Frame behind the doorway of a sheet-metal machine pedestal. The door's seal shuts against it and the latch pulls on it. 60 a year.

Datum: centre of the closed door's outer face, x toward the latch side, y up, depth measured inward.

- Doorway: 478 x 756 in a wall 2 thick, whose outer face is at the datum. The frame is welded behind it.
- Seal: a bead 6 wide all round the edge of a door 472 x 750. Squeezed as intended, it ends at depth 21.5.
- Latch: on an axis at x 186, y 0. Its cam reaches 46 outward and turns at depth 24.5.
- Door switch: M12x1, at x 222.5, y −200, looking at the door.
- Hands and a box 100 x 160 must pass through.
- Dry, dusty hall.

Seal and latch work on opposite faces of the same flange, at depths 21.5 and 24.5, so the sheet is 3 thick.

The frame is a shallow tray with a window. Its floor carries the seal, and its four folded sides reach forward to the back of the wall at depth 2, where they are welded. Outside it measures 490 x 768. The sides thus stand 3 clear of the doorway's edge.

Each side runs 3 past its neighbours' bend lines, so that the inner edges meet at the four corners. The corners are welded shut from outside over their full height, round the ends of the bends too. Sides that ended at the bend lines would leave gaps about 4 wide outside the seal, and dust would get round it into the pedestal. The model draws the welds flush with the sides.

The window is 415 x 693 with corners of 10. It lets hands and the box through, and leaves a land 34 wide inside the sides. The seal's bead lies on that land, and the cam overlaps it by about 24.

The switch's hole is tapped M12x1 straight into the floor. DC01, laser cut, folded and welded at the corners.

The model, in build123d:

```python
"""Pedestal rebate. Origin: the brief's datum; z runs outward, so depths are negative."""

import math
from build123d import *

SHEET = 2
PEDESTAL_DOOR = (472, 750)
DOOR_GAP = 3
DOOR_DEPTH = 18
SEAL_T = 5
SEAL_SQUEEZE = 1.5
REBATE_DEPTH = DOOR_DEPTH + SEAL_T - SEAL_SQUEEZE
REBATE_T = 3
REBATE_W = 30
DOOR_SENSOR_AT = (15, -200)
DOOR_SENSOR_THREAD = (12, 1)


def polar(r, angle, about=(0, 0)):
    return about[0] + r * math.cos(math.radians(angle)), about[1] + r * math.sin(math.radians(angle))


def corners(w, h=None, about=(0, 0), turn=0):
    h = w if h is None else h
    return [polar(v * h / 2, turn + 90, polar(u * w / 2, turn, about)) for u in (-1, 1) for v in (-1, 1)]


def middle(span):
    return (span[0] + span[1]) / 2


def length(span):
    return span[1] - span[0]


def outline(points):
    """A closed sketch through (x, y) or (x, y, corner radius)."""
    marks = []
    for before, here, after in zip(points[-1:] + points[:-1], points, points[1:] + points[:1]):
        at = Vector(*here[:2])
        if len(here) == 2:
            marks.append([at])
            continue
        a, b = (Vector(*before[:2]) - at).normalized(), (Vector(*after[:2]) - at).normalized()
        half = math.acos(a.dot(b)) / 2
        leg = here[2] / math.tan(half)
        marks.append([at + a * leg, at + (a + b).normalized() * (here[2] / math.sin(half) - here[2]), at + b * leg])
    with BuildSketch() as sketch:
        with BuildLine():
            for mark, following in zip(marks, marks[1:] + marks[:1]):
                if len(mark) == 3:
                    ThreePointArc(*mark)
                if (mark[-1] - following[0]).length > 1e-6:
                    Line(mark[-1], following[0])
        make_face()
    return sketch.sketch


def boss(d, z, points=((0, 0),), mode=Mode.ADD):
    with Locations(*[(x, y, middle(z)) for x, y in points]):
        Cylinder(d / 2, abs(length(z)), mode=mode)


def drill(d, z, points=((0, 0),)):
    boss(d, z, points, Mode.SUBTRACT)


def plate(w, h, t, r=0, z=0, about=(0, 0), mode=Mode.ADD):
    a, b, d, c = corners(w, h, about)
    extrude(Plane.XY.offset(z) * outline([(*p, r) if r else p for p in (a, d, c, b)]), amount=t, dir=(0, 0, 1), mode=mode)


def door_opening(door, doors=1):
    return doors * (door[0] + DOOR_GAP) + DOOR_GAP, door[1] + 2 * DOOR_GAP


def rebate_window(door, doors=1):
    return [size - DOOR_GAP - 2 * REBATE_W for size in door_opening(door, doors)]


door = PEDESTAL_DOOR
doors = 1

w, h = (size / 2 + 2 * REBATE_T for size in door_opening(door, doors))
back = -REBATE_DEPTH - REBATE_T
with BuildPart() as room:  # inside the tray; inner bend radius REBATE_T
    plate(2 * (w - REBATE_T), 2 * (h - REBATE_T), -SHEET - back - REBATE_T, z=back + REBATE_T)
    fillet(room.edges().group_by(Axis.Z)[0], REBATE_T)
with BuildPart() as frame:
    plate(2 * w, 2 * h, -SHEET - back, z=back)
    fillet(frame.edges().group_by(Axis.Z)[0], 2 * REBATE_T)
    add(room.part, mode=Mode.SUBTRACT)  # leaves the folded sides, with their corners welded shut
    plate(*rebate_window(door, doors), REBATE_T, 10, back, mode=Mode.SUBTRACT)
    if doors == 1:
        drill(DOOR_SENSOR_THREAD[0], (back, -REBATE_DEPTH), [((door[0] + DOOR_GAP) / 2 - DOOR_SENSOR_AT[0], DOOR_SENSOR_AT[1])])

result = frame.part
```
